Sheets of this kind, stacked 216 mm long and joined into one block, form the magnetic core and the outer wall of a three-phase servo motor. Inside turns an eight-pole rotor, 105 mm in diameter, at up to 4,000 rpm, with 2.95 mWb a pole. The winding lies in 36 slots, each with 88 wires of 0.85 mm drawn in from the bore. About the motor's axis, four M6 bolts pass on a 172 mm circle at 22.5° and every 90°, and 6 mm pins at 67.5° and 247.5°. The body must stay inside a 174 mm square. Some 5.2 million are needed a year.

Eight poles at 4,000 rpm reverse the flux at 267 Hz, so the core is made of thin silicon steel, 0.5 mm M400-50A, punched in a progressive die.

The 106.2 mm bore leaves a 0.6 mm air gap. Teeth are 4.6 mm wide with parallel flanks, which keeps their flux even along the length: about 1.0 T at the peak from the magnets, with room for the winding's own field. The slots widen outward to a round bottom at radius 73.5. Their copper, 88 × 0.57 = 50 mm², fills about 43 % of the 115 mm² slot. The 2.6 mm mouths let the wires in and hold a closing wedge behind their lips.

An octagon 173 mm across flats puts metal at the corners, where the 6.4 mm bolt holes keep 3.8 mm of wall. Two opposite flats have grooves 1 mm deep for weld seams. Two of the four pin holes stay empty.

CAD program (build123d, mm):

```python
"""Stator lamination."""

import math
from build123d import *

body, corner_r = 173, 6
sheet = 0.5
seam_r, seam_depth = 2, 1  # a groove in each side flat takes a weld seam, which ties all sheets together and to earth
tie_r = 86
tie_angle = 22.5
dowel_angle = 67.5
dowel_d = 6
stator_bore, slots, tooth_w = 106.2, 36, 4.6
slot_mouth, slot_lip, slot_top, slot_bottom = 2.6, 54.1, 55, 73.5
slot_flare = 180 / slots
slot_centre = (slot_bottom + tooth_w / 2) / (1 + math.sin(math.radians(slot_flare)))
slot_r = slot_bottom - slot_centre


def polar(r, angle):
    return r * math.cos(math.radians(angle)), r * math.sin(math.radians(angle))


def around(r, count, first=0):
    return [polar(r, first + 360 * k / count) for k in range(count)]


def lean(height, angle):
    return height * math.tan(math.radians(angle))


def level(z):
    return Plane.XY.offset(z)


tie_spots = around(tie_r, 4, tie_angle)


def octagon(across, z, radius=corner_r):
    with BuildSketch(level(z)) as sketch:
        RegularPolygon(across / 2, 8, major_radius=False, rotation=22.5)
        fillet(sketch.vertices(), radius)
    return sketch.sketch


def slot_half(u, inset=0):
    """Half the width of a slot at u from the axis; the teeth have parallel flanks."""
    return lean(u, slot_flare) - (tooth_w / 2 + inset) / math.cos(math.radians(slot_flare))


def slot_section(mouth, inset=0):
    """A slot, from the corners of one side of its mouth to its round bottom."""
    du, dv = polar(slot_r - inset, 90 + slot_flare)
    side = [*mouth, (slot_centre + du, dv)]
    with BuildSketch() as sketch:
        with BuildLine():
            Polyline(*side[::-1], *[(u, -v) for u, v in side])
            ThreePointArc((slot_centre + du, -dv), (slot_bottom - inset, 0), side[-1])
        make_face()
    return sketch.sketch


slot_corners = [(stator_bore / 2 - 1, slot_mouth / 2), (slot_lip, slot_mouth / 2), (slot_top, slot_half(slot_top))]
stator_holes = [(at, 6.4) for at in tie_spots] + [(at, dowel_d) for at in around(tie_r, 4, dowel_angle)]
seam_spots = around(body / 2 + seam_r - seam_depth, 2)


def stack_plan(bore):
    with BuildSketch() as sketch:
        add(octagon(body, 0))
        Circle(bore / 2, mode=Mode.SUBTRACT)
        with Locations(*seam_spots):
            Circle(seam_r, mode=Mode.SUBTRACT)
        for at, d in stator_holes:
            with Locations(at):
                Circle(d / 2, mode=Mode.SUBTRACT)
    return sketch.sketch


slot = slot_section(slot_corners)
with BuildPart() as part:
    with BuildSketch():
        add(stack_plan(stator_bore))
        with PolarLocations(0, slots):
            add(slot, mode=Mode.SUBTRACT)
    extrude(amount=sheet)

result = part.part
```
